- Hinges a lifting ring to the centre of a camping pot's lid.
- Datum: the lid's centre, on its upper face. The lid is 0.76 mm aluminium, flat to 15 mm from the centre.
- The ring's hinge side is 2 mm wire, bare for 10.7 mm either side of the middle. Beyond that it has a soft covering 4.6 mm across.
- The wire has a 1 mm gap at the middle; both ends must be held and hidden.
- The clip must press the covering about 0.3 mm into the lid, so that friction keeps the ring upright.
- Folded to either side, the ring's inner edge lies 14.7 mm from its hinge axis.
- Handles pass 6.1 mm above the lid when packed.
- Load: the lid's weight, under 1 N. Steam, washing-up; no welding.
- 50,000 a year.

Pressing the covering 0.3 mm into the lid means holding the wire's axis 2.0 mm up, since the covering's radius is 2.3 mm. The clip does this with a saddle whose inside tops out 3.0 mm above the lid, right on the wire. The inside radius of 1.15 mm leaves a little room at the sides for turning.

It is stamped from 0.61 mm stainless 304, then formed. Along the wire it is 21 mm wide, which holds about 10 mm of each wire end and stays clear of the covering. Across the wire it is 26 mm long with rounded ends, so the folded ring passes round it with 1.7 mm to spare.

A 3.2 mm hole on each side, 7.5 mm from the middle, takes a 3 mm rivet clear of the saddle's bends. The saddle is 3.6 mm high, well under the handles.

CAD program (CadQuery, mm):

```python
"""Ring clip."""

import math

import cadquery as cq

RIVET_HOLE = 3.2
RING_WIRE, COVER_D = 2, 4.6
CLIP_T, CLIP_W, CLIP_L, CLIP_BEND = 0.61, 21, 26, 0.61
SQUEEZE = 0.3
AXLE_Z, SADDLE_R = COVER_D / 2 - SQUEEZE, 1.15
SADDLE_Z = AXLE_Z + RING_WIRE / 2 - SADDLE_R
CLIP_RIVET_Y = 7.5  # one each side of the saddle


def clip_rivets():
    return [(0, y) for y in (-CLIP_RIVET_Y, CLIP_RIVET_Y)]


saddle_r = SADDLE_R + CLIP_T  # outside of the saddle
bend_y, bend_z = saddle_r + CLIP_BEND, CLIP_T + CLIP_BEND  # centre of the foot's bend
mid = saddle_r * math.sqrt(0.5)

# one foot and half the saddle, then its mirror image
strip = (
    cq.Workplane("YZ")
    .moveTo(CLIP_L / 2, 0)
    .lineTo(bend_y, 0)
    .tangentArcPoint((SADDLE_R, bend_z), relative=False)
    .lineTo(SADDLE_R, SADDLE_Z)
    .tangentArcPoint((0, SADDLE_Z + SADDLE_R), relative=False)
    .lineTo(0, SADDLE_Z + saddle_r)
    .threePointArc((mid, SADDLE_Z + mid), (saddle_r, SADDLE_Z))
    .lineTo(saddle_r, bend_z)
    .tangentArcPoint((bend_y, CLIP_T), relative=False)
    .lineTo(CLIP_L / 2, CLIP_T)
    .close()
    .extrude(CLIP_W / 2, both=True)
    .mirror("XZ", union=True)
)

outline = (
    cq.Workplane("XY")
    .slot2D(CLIP_L, CLIP_W, 90)
    .pushPoints(clip_rivets())
    .circle(RIVET_HOLE / 2)
    .extrude(COVER_D)
)

result = strip.intersect(outline).clean()
```
